- Two posts lead a robot's lifting deck straight up and down, 60 mm at a time.
- Datum: the top of a boss in the aluminium chassis. The boss can take a 25 mm bore, 45 mm deep.
- On the post slides a sleeve with dry bushes, bore 25 and 50 mm long. It covers 5 to 55 mm above the datum when lowered, and 65 to 115 when raised.
- Above that comes the end stop: a disc with a 3 mm rubber pad, held to the post by one M8 screw.
- Side force: 1 kN at the sleeve's middle.
- With heat, the distance between the posts and that between the sleeves part by up to 0.1 mm.
- Dust, no greasing. 600 a year.

The post is a cantilever, and the raised sleeve is its worst case: 1 kN x 90 mm = 90 N m. A diameter of 24.9 mm has 1,516 mm³, so it sees 59 MPa. C45 carries that easily, and it hardens well for the dry bushes.

It is turned from bar, 163 mm long. The lower 45 mm are 25.04 in diameter, a press fit in the boss that needs no thread or nut below. Its end is bevelled so that it starts straight.

Above the datum the post is 24.9 mm, which leaves 0.1 mm of play in each bush. Between two posts that allows the 0.1 mm by which heat parts them; a close fit would jam. This length is induction hardened and ground.

It ends 118 mm above the boss: the raised sleeve's 115 and the pad's 3. An M8 thread in the top, 18 mm deep, takes the stop's screw.

CAD program (build123d, mm):

```python
"""Guide post, its lower end on z = 0; the datum, the boss's top, is at z = 45. TOWER_Z, GUIDE_FOOT and POST_TOP are heights above the floor."""

from build123d import *

PITCH = {3: 0.5, 4: 0.7, 5: 0.8, 6: 1, 8: 1.25, 10: 1.5}  # ISO coarse threads
TIGHT = 0.04
TOWER_Z = 120
PIVOT_D = 25
STROKE = 60
GUIDE_PLAY, STOP_PAD_T = 0.1, 3  # the play takes the chassis's growth with heat, the pad up to 0.8 mm that the lift runs on past its stroke
POST_SEAT = 45
POST_THREAD = 18
GUIDE_BUSH_L = 25
LANDING_T = 5
GUIDE_FOOT = TOWER_Z + LANDING_T
POST_TOP = GUIDE_FOOT + 2 * GUIDE_BUSH_L + STROKE + STOP_PAD_T


def drill_depth(m, thread):
    return thread + 3 * PITCH[m]


def tap_holes(m, thread, places):
    """Blind tapped holes in the part being built, each down the -z of its place."""
    with Locations(*places):
        Cylinder(m / 2, thread, align=(Align.CENTER, Align.CENTER, Align.MAX), mode=Mode.SUBTRACT)
        Cylinder(round(m - PITCH[m] + 0.01, 1) / 2, drill_depth(m, thread), align=(Align.CENTER, Align.CENTER, Align.MAX), mode=Mode.SUBTRACT)


def turned(profile):
    """A solid of revolution about z from (radius, z) corners."""
    with BuildPart() as part:
        with BuildSketch(Plane.XZ):
            Polygon(*profile, align=None)
        revolve(axis=Axis.Z)
    return part.part


GUIDE_POST_L = POST_TOP - TOWER_Z + POST_SEAT


def guide_post_profile():
    seat, journal = (PIVOT_D + TIGHT) / 2, (PIVOT_D - GUIDE_PLAY) / 2
    return [(0, 0), (seat - 1, 0), (seat, 1), (seat, POST_SEAT), (journal, POST_SEAT), (journal, GUIDE_POST_L - 1), (journal - 1, GUIDE_POST_L), (0, GUIDE_POST_L)]


with BuildPart() as post:
    add(turned(guide_post_profile()))
    tap_holes(8, POST_THREAD, [(0, 0, GUIDE_POST_L)])

result = post.part
```
